Four identical posts hang a load carrier under a drone's body, and the aircraft stands on them when it lands. An M3 screw comes down through the body into the top of each, and another comes up through the 3 mm carrier into its foot. Both reach 7 mm into the post.

Measured from the body's underside, the lower motors' shafts hang down 47 mm. They must stay at least 5 mm above the ground, which is level with the carrier's underside. Beyond that, keep the aircraft low, as it has to fit a shallow case.

In the hardest pull-up the carrier and its load drag on the four posts with 165 N in all. They are seen from outside and live in damp and dust. We will need 4,000 a year.

Length first: 50 mm of post and 3 mm of carrier put the ground 53 mm below the body, which leaves the shafts 6 mm.

Each post is pulled with 165 / 4 = 41 N. A round bar of 5 mm leaves a 1 mm wall round an M3 thread, or 12.6 mm² of metal, so the stress is about 3 MPa. Strength would allow less; the thread's wall sets the diameter.

I turn it from drawn aluminium 6061-T6 bar, which needs only cutting to length, a 0.2 mm chamfer at each end and tapping. The thread is 8.5 mm deep for the 7 mm of screw, and the tap drill goes to 10.5 so that the tap has room to run out. Both ends are the same, so it can't be fitted upside down. Red anodising protects it outdoors.

The part in CadQuery (millimetres):

```python
"""Tray post."""

import cadquery as cq

POST_L = 50
STANDOFF_D = 5
STANDOFF_THREAD, STANDOFF_HOLE = 8.5, 10.5  # depth of thread and of tap drill at each end
length = POST_L

post = cq.Workplane("XY").circle(STANDOFF_D / 2).extrude(length).edges("%CIRCLE").chamfer(0.2)
for end in (">Z", "<Z"):
    post = (
        post.faces(end)
        .workplane()
        .cboreHole(2.5, 3, STANDOFF_THREAD, depth=STANDOFF_HOLE)  # M3
    )

result = post
```
